The belt feeder of a tube-cutting machine is built on an upright steel plate with a foot at each end. Two of these parts hold the plate's lower edge to the table between the feet.

- Datum: the plate's back face (y 0, backward positive), the table's face (z 0) and the part's middle (x 0).
- An M8 screw comes through the plate at z 27 and reaches y 14.
- The table, 10 mm thick, has an M8 thread at y 45.
- At one of the two places, sheet-metal guards stand at x -14 and x 14.5, and another plate begins at z 87.
- Load: at rated torque the drive belt pulls down with 22 N m / 30.6 mm = 720 N, 53.5 mm behind the plate's middle. This tips the plate backward with 38.5 N m. If the feet gave no help, each part would take 19.3 N m.
- Produce 240 a year.

Tipping is what the cleat must stop, so it is a solid block and not a bent angle that could spring. It is cut from bright S235 flat, 25 x 55 mm, and faced to a height of 42 mm. The 25 mm width fits between the guards.

The plate leans on the cleat's upper edge and pulls on the screw 15 mm below it. That screw sees 19,300 / 15 = 1,290 N, and its M8 thread is 17 mm deep to take the full 14 mm of screw.

The cleat itself would tip about its back edge. The table bolt stands 10 mm in front of that edge, so it is pulled with 19,300 / 10 = 1,930 N, about 53 N/mm² over the 36.6 mm² of an M8 thread.

The bolt's hole is 9 mm, which lets the cleat be drawn flat against the plate before it is tightened to the table.

The part in CadQuery (millimetres):

```python
"""Feeder cleat."""

from math import ceil
import cadquery as cq


def tap_drill(size, pitch=None):
    return ceil(10 * (size - (pitch or PITCH[size])) - 0.1) / 10


CLEAR = {3: 3.4, 4: 4.5, 5: 5.5, 6: 6.6, 8: 9, 10: 11}  # ISO 273
PITCH = {3: 0.5, 4: 0.7, 5: 0.8, 6: 1, 8: 1.25, 10: 1.5, 12: 1.75}
CLEAT_SIZE = (25, 55, 42)
CLEAT_SCREW_Z = 27
CLEAT_BOLT_Y = 45


def make_feeder_cleat():
    width, depth, height = CLEAT_SIZE
    body = cq.Workplane("XY").box(width, depth, height, centered=(True, False, False))

    # Tapped to a depth; the core is drilled two pitches further.
    # A thread is drawn at its major diameter.
    screw = cq.Workplane("XZ", origin=(0, 0, CLEAT_SCREW_Z))
    thread = screw.circle(8 / 2).extrude(-17)
    core = screw.circle(tap_drill(8) / 2).extrude(-(17 + 2 * PITCH[8]))

    bolt = cq.Workplane("XY", origin=(0, CLEAT_BOLT_Y, 0)).circle(CLEAR[8] / 2).extrude(height)
    return body.cut(thread).cut(core).cut(bolt)


result = make_feeder_cleat()
```
